Each rotor of an eight-rotor drone sits at the end of its own boom, 1,600 booms a year. The requirements, with distances along the boom from the fork's centre:
- Root: a socket with a 35.2 mm bore, floor at 66 mm, mouth at 122 mm. The joint is permanent, and an M5 cross bolt, 8° off level, passes through it at 115 mm.
- Tip: the builder's motor clamp grips a round 35 mm seat, up to 70 mm long. A cap with a 2 mm rim closes the end at 692 mm, and its round body, 30.8 mm across with a 23 x 12 mm connector in it, goes inside.
- Inside run two 5 mm leads and a 2.4 mm one, with some loose turns.
- Load: 180 N upward, 30 mm from the tip, throughout each flight.
- Surroundings: sun, rain, fertiliser, knocks in transport.

With a round 35 mm seat at one end and a round socket at the other, a plain tube needs no further shaping. I take 6061-T6, 35 x 2 mm, saw it to 623 mm, drill it in a jig and anodise it.

Bending is greatest at the socket's mouth: 180 N x 0.54 m = 97 N m, and with 1,619 mm³ that is 60 MPa. The rotor rises by 180 x 540³ / (3 x 69,000 x 28,300) = 4.8 mm, which is acceptable.

The tube starts at 67 mm, 1 mm short of the socket's floor, so the bolt holes can be lined up before the epoxy sets. It ends at 690 mm to leave room for the cap's rim.

The 5.2 mm cross hole lies 48 mm from the root end. It runs within 8° of level, close to the neutral axis for lift, so it takes nothing from the most stressed fibres. The 31 mm bore takes the cap's 30.8 mm body with 0.2 mm to spare, and holds the leads' loose turns.

The part in CadQuery (millimetres):

```python
"""Boom. z = 0 is its root end, 67 mm from the fork's centre, and z runs to the tip; the cross hole lies along y, 8 degrees off level once fitted."""

import cadquery as cq

BOOM_TIP = 692  # fork to tip
SOCKET_FLOOR = 66
SOCKET_END = 122
COLLAR_L = 14
BOOM_BOLT, BOLT_HOLE = SOCKET_END - COLLAR_L / 2, 5.2  # a cross pin on the neutral axis that backs up the bond: 2 N m on its lock nut, so that the tube stays round
BOOM_D, BOOM_WALL = 35, 2
BOOM_ROOT = SOCKET_FLOOR + 1  # the tube stops short of the floor, so that the bolt holes line up
BUNG_RIM = 2
BOOM_L = BOOM_TIP - BUNG_RIM - BOOM_ROOT

bolt_hole = (
    cq.Workplane("XZ", origin=(0, 0, BOOM_BOLT - BOOM_ROOT))
    .circle(BOLT_HOLE / 2)
    .extrude(BOOM_D, both=True)
)

result = (
    cq.Workplane("XY")
    .circle(BOOM_D / 2)
    .circle(BOOM_D / 2 - BOOM_WALL)
    .extrude(BOOM_L)
    .cut(bolt_hole)
)
```
